- Holds the driven end of a ball screw and its stepper motor, on both axes of a cup carrier. Distances run back from the screw's shoulder.
- Screw: 8 mm journal in two 608 bearings (22 mm outside, 7 wide each), starting at the shoulder. A retainer plate holds them with M3 screws 16 mm either side of the axis.
- Coupling: 20 mm diameter, from 22 to 47 mm back. Its clamp screw must be reachable from the side opposite the foot.
- Motor: 56.4 mm square, face 57 mm back, pilot 38.1 mm, M5 on a 47.14 mm square.
- Track: flat, 29 mm below the axis; M5 screws come up 21 mm either side of it, 8 and 32 mm back.
- Load: 678 N along the screw when the motor stalls.
- Cool, damp air. 400 a year.

Bearings and motor must share one axis, so I bore both seats into a single block. It is aluminium bar, 58 mm square and 57 mm long. The 58 mm covers the motor's flange and leaves about 3 mm outside its M5 threads, and half of it is just the 29 mm axis height.

From the front, a 22 mm seat 14 mm deep takes both bearings. From the rear, a 38.2 mm bore centres the motor's pilot and runs 40 mm deep to make room for the coupling. A 3 mm web with a 19 mm hole remains between them as the bearings' shoulder. The bearings press only on its inner 1.5 mm, so 678 N shears it with about 3 MPa (678 / (π × 22 × 3)).

A 20 mm hole, 35 mm back, lets a key reach the coupling. The foot's threads are blind and miss the large bore. Both seats have small lead-in chamfers. The block is anodised with the bores masked.

The model, in CadQuery:

```python
"""Drive block."""

import cadquery as cq

AXIS_H = 29
BLOCK = 58
DRIVE_L = 57
BLOCK_BOLT = 21
DRIVE_FEET = (-8, -32)
RETAINER_BOLT = 16
SEAT_608 = (22, 19)
PAIR_DEPTH = 14
COUPLING_ROOM = 40
NEMA23_HOLES = 47.14
NEMA23_PILOT = 38.1
LEAD_IN = 0.4

# the screw lies along z; the foot looks toward -y
part = cq.Workplane("XY").box(BLOCK, BLOCK, DRIVE_L).translate((0, 0, -DRIVE_L / 2))

# two 608 bearings
part = part.faces(">Z").workplane(origin=(0, 0, 0)).cboreHole(SEAT_608[1], SEAT_608[0], PAIR_DEPTH)

# NEMA 23 pilot, and room for the coupling
part = part.faces("<Z").workplane(origin=(0, 0, -DRIVE_L)).hole(NEMA23_PILOT + 0.1, COUPLING_ROOM)
part = part.faces("<Z or >Z").edges("%CIRCLE").chamfer(LEAD_IN)

part = (
    part.faces("<Z")
    .workplane(origin=(0, 0, -DRIVE_L))
    .rarray(NEMA23_HOLES, NEMA23_HOLES, 2, 2)
    .hole(5, 12)
)
part = (
    part.faces(">Z")
    .workplane(origin=(0, 0, 0))
    .pushPoints([(u, 0) for u in (-RETAINER_BOLT, RETAINER_BOLT)])
    .hole(3, 10)
)
part = (
    part.faces("<Y")
    .workplane(origin=(0, -AXIS_H, 0))
    .pushPoints([(u, s) for s in DRIVE_FEET for u in (-BLOCK_BOLT, BLOCK_BOLT)])
    .hole(5, 12)
)

# way in for the coupling's key
part = part.faces(">Y").workplane(origin=(0, BLOCK / 2, -35)).hole(20, 16)

result = part
```
